Please design the piece that ties a roller chain to a moving load in a pallet hoist. The chain is 16B-1, and its two ends meet at this piece, one from above and one from below. Each ends in a connecting link with an 8.3 mm pin and outer plates 25.6 mm apart inside. The next inner link's plates reach to 14.9 mm from that pin.

The piece lies on a flat steel plate. The chain's line runs 16.9 mm over that plate. Two M12 screws come through the plate from behind, on the chain's line, 22 mm above and below the middle.

Worst pull in one chain: 15 kN, when two of four chains take the drive's peak force. Damp hall, oiled chain. 48 a year.

A plain bar can do the whole job. It is 25.4 mm wide, so it fits between the link's plates with 0.2 mm to spare, and each pin passes through it in double shear. The bar is 30 mm high and 120 mm long.

The pin holes lie 16.9 mm over the seat and 12 mm from each end. They are 8.4 mm wide, so that the pin goes in and the link can swing: 8.3 mm, the pin's own size, would leave the pin no play, and the zinc narrows the holes further. The bar's end then stays 2.9 mm clear of the next inner link as the chain flexes. Two M12 threads go right through at the given places.

The weakest section in tension is at a screw: (25.4 - 12) x 30 = 402 mm², so 15 kN makes 37 MPa. Behind a pin, two ligaments of 7.8 mm carry 38 MPa in shear. The pin bears on its hole with 71 MPa. C45 leaves room for the bending that the 16.9 mm lever adds.

Bright flat bar isn't stocked 25.4 mm wide, so bright 30 mm square bar is sawn, milled down to 25.4 mm one way, drilled and tapped, then zinc plated.

The model, in build123d:

```python
"""Hoist anchor."""

import math
from collections import namedtuple
from build123d import *

RUNNER_REACH = 46
Chain = namedtuple("Chain", "pitch roller inside link width height teeth tooth_w pin")  # ISO 606; link: between the outer plates; width: over the pins
CHAIN_10B = Chain(15.875, 10.16, 9.65, 13.4, 19.6, 14.73, 15, 9.1, 5.1)
CHAIN_16B = Chain(25.4, 15.88, 17, 25.6, 36.1, 21, 17, 16.5, 8.3)
R_10B, R_16B = (c.pitch / 2 / math.sin(math.pi / c.teeth) for c in (CHAIN_10B, CHAIN_16B))
Anchor = namedtuple("Anchor", "w h length end screw screws")  # takes the place of an inner link; end: beyond each pin
HOIST_ANCHOR = Anchor(25.4, 30, 120, 12, 12, (-22, 22))
COLUMN_IN_Y = 610
HOIST_Y = -650
STRAND_Y = -HOIST_Y - R_16B  # where the chains take the carriage
CORNER_Y = COLUMN_IN_Y - RUNNER_REACH
ANCHOR_GAP = STRAND_Y - CORNER_Y
X, Y, Z = Vector(1, 0, 0), Vector(0, 1, 0), Vector(0, 0, 1)
BOTH = (-1, 1)


def at(x, y, z, up=Z, along=None):
    """A place: the piece's z points up, and its x along."""
    return Plane((x, y, z), x_dir=along or (Y * up.X if abs(up.X) > 0.999 else X), z_dir=up).location


def holes(d, points, face=Location(), depth=None):
    """Round holes at points of a face. A hole of a thread's own diameter is tapped."""
    with Locations(*[face * Pos(*p) for p in points]):
        Hole(d / 2, depth)


def block(x0, x1, y0, y1, z0, z1, mode=Mode.ADD):
    with Locations(((x0 + x1) / 2, (y0 + y1) / 2, (z0 + z1) / 2)):
        Box(abs(x1 - x0), abs(y1 - y0), abs(z1 - z0), mode=mode)


def flank(x):
    """The face at x of a section that lies along z; points on it are (y, z)."""
    return at(x, 0, 0, up=X)


def anchor_screws(size, x=0, y=0):
    return [(x, y + dy) for dy in size.screws]


size = HOIST_ANCHOR
chain = CHAIN_16B
line = round(ANCHOR_GAP, 1)

# A bar along y that lies on z = 0. At each end the pin of a connecting link goes through it in double shear, at the height of the chain's line
with BuildPart() as anchor:
    block(-size.w / 2, size.w / 2, -size.length / 2, size.length / 2, 0, size.h)
    holes(chain.pin + 0.1, [(s * (size.length / 2 - size.end), line) for s in BOTH], flank(0))  # leaves the pin play under the zinc
    holes(size.screw, anchor_screws(size))

result = anchor.part
```
